- Keeps a welding torch electrically apart from the robot that carries it. No metal may bridge the two ends; keep at least 40 mm between them.
- Datum: the robot-side disc's face, z = 0. The torch's bracket sits at z = 98.
- Disc: a Ø26 centring bore, two M6 threads on Ø40 at 72° and 252°, and a 4 mm dowel, 6 mm proud, at (24, 0).
- Bracket: 30 mm wide, two M6 screws at (±20, 0), and 4 mm dowels, 6 mm proud, at (23, 10) and (-23, -10).
- Available hardware: steel sleeves Ø12 x 20 with a Ø15 x 3 head, and steel inserts, M12 outside and M6 inside, 25 long.
- An M4 x 8 button screw sits in the post's side at 115° and z = 15, on a flat 27.5 mm from the axis.
- A jammed nozzle makes 40 N m of bending at the disc and 33 at the bracket.
- Warmth and spatter from the arc; the screws must not work loose.
- 500 a year.

The post has to insulate, stay stiff and not soften near the arc. Phenolic laminate does all three, and at this volume it is simply turned from rod, milled and drilled.

Plastic creeps under a screw head, so none lies under those that hold the post. Only the M4 button screw in its side bears on plastic; it carries nothing, and must be set in epoxy so that it can't work loose. At the disc, the sleeves take the preload and their heads hold the post down. The sleeve's neck and the plastic under its head are both 17 mm, so a post cut slightly thin would rock; the sleeves must therefore be bonded in with epoxy, also under their heads, and flush with the face that stands on the disc. Bending of 40 N m presses on them with at most 40 / 0.031 = 1290 N together, 10 to 12 MPa on the plastic. At the other end the bracket is drawn against the inserts, in 28 mm deep M12 threads. These are screwed in flush with epoxy, so that they can't turn and the bracket bears on steel.

The lower screws end at z = 26 and the inserts begin at z = 73, which leaves 47 mm between the metal. Deep Ø15.5 wells give the key access from the top.

The body is Ø62, with a 3 mm spigot for the disc's bore and sliding holes for the dowels. A Ø16 bore runs through it. One side has a flat with a shallow recess and an M4 thread, and two fine grooves run round the outside.

The model, in OpenSCAD:

```openscad
// Insulator. Here z = 0 lies 23 mm below the brief's datum: the disc's face is at z = DISC_T and the bracket at z = POST_END.

$fn = 192;
eps = 0.01;

TIGHT = 0.01; // on the radius of a press seat
LEAD = 0.5;
PITCH = [[4, 0.7], [12, 1.75]];
PILOT = 3;
PIN_L = 12;
DISC_T = 23;
POST_D = 62;
POST_END = 121;
POST_FLAT = 27.5;
POST_WINDOW = [28, 65];
POST_STUD_Z = 38;
POST_TURN = 115;
POST_RECESS_D = 18;
POST_RECESS_Z = 53;
POST_RECESS = 1.5;
POST_GROOVES = [75, 80];
POST_GROOVE_W = 1.5;
POST_GROOVE = 0.75;
POST_BORE = 16;
POST_PILOT_D = 26;
MOUNT_SCREWS = [[20, 0], [-20, 0]];
MOUNT_PIN = 4;
DISC_PINS = [[24, 0]];
FOOT_PINS = [[23, 10], [-23, -10]]; // dowels carry the flange's location on to the torch
LIMITER_D = 12;
LIMITER_L = 20;
LIMITER_HEAD = [15, 3];
LIMITER_RING = 20;
LIMITER_TURN = 72;
INSERT_D = 12;
INSERT_L = 25;

PIN_HOLE_D = MOUNT_PIN + 3 * TIGHT;
PIN_HOLE_DEPTH = PIN_L / 2 + 1;

// Places its children on the post's flat, with z pointing out of the metal.
module facing_out(z) {
    rotate([0, 0, POST_TURN])
        translate([POST_FLAT, 0, z])
            rotate([0, 90, 0])
                children();
}

// A finished hole down from z = 0, with the drill's deeper, pointed end below it.
module blind_hole(d, depth, drill_d, drill_depth) {
    point = drill_d / 2 * tan(20);
    rotate_extrude()
        polygon([
            [0, eps],
            [d / 2, eps],
            [d / 2, -depth],
            [drill_d / 2, -depth],
            [drill_d / 2, -drill_depth],
            [0, -drill_depth - point]
        ]);
}

module tapped_hole(d, depth) {
    pitch = lookup(d, PITCH);
    blind_hole(d, depth, d - pitch, depth + 2 * pitch);
}

module reamed_hole(d, depth) {
    blind_hole(d, depth, round(d) - 0.1, depth + 1);
}

module limiter_hole() {
    length = POST_END - DISC_T;
    counterbore = length - LIMITER_L + LIMITER_HEAD[1];
    translate([0, 0, -length - eps])
        cylinder(d = LIMITER_D + 0.1, h = length + 2 * eps);
    translate([0, 0, -counterbore])
        cylinder(d = LIMITER_HEAD[0] + 0.5, h = counterbore + eps);
}

module insulator_body() {
    start = DISC_T - PILOT;
    pilot = POST_PILOT_D / 2 - 0.05;
    body = POST_D / 2;
    rotate_extrude()
        polygon([
            [pilot - LEAD, start],
            [pilot, start + LEAD],
            [pilot, DISC_T],
            [body, DISC_T],
            [body, POST_END - 1],
            [body - 1, POST_END],
            [POST_BORE / 2, POST_END],
            [POST_BORE / 2, start]
        ]);
}

difference() {
    insulator_body();

    rotate([0, 0, POST_TURN])
        translate([POST_FLAT, -POST_D / 2, POST_WINDOW[0]])
            cube([10, POST_D, POST_WINDOW[1] - POST_WINDOW[0]]);

    facing_out(POST_RECESS_Z)
        cylinder(d = POST_RECESS_D, h = 2 * POST_RECESS, center = true);

    for (z = POST_GROOVES)
        rotate_extrude()
            translate([POST_D / 2 - POST_GROOVE, z - POST_GROOVE_W / 2])
                square([POST_D / 2, POST_GROOVE_W]);

    for (angle = [LIMITER_TURN, LIMITER_TURN + 180])
        rotate([0, 0, angle])
            translate([LIMITER_RING, 0, POST_END])
                limiter_hole();

    for (spot = MOUNT_SCREWS)
        translate([spot[0], spot[1], POST_END])
            tapped_hole(INSERT_D, INSERT_L + 3);

    facing_out(POST_STUD_Z)
        tapped_hole(4, 10);

    for (spot = DISC_PINS)
        translate([spot[0], spot[1], DISC_T])
            rotate([180, 0, 0])
                reamed_hole(PIN_HOLE_D, PIN_HOLE_DEPTH);

    for (spot = FOOT_PINS)
        translate([spot[0], spot[1], POST_END])
            reamed_hole(PIN_HOLE_D, PIN_HOLE_DEPTH);
}
```
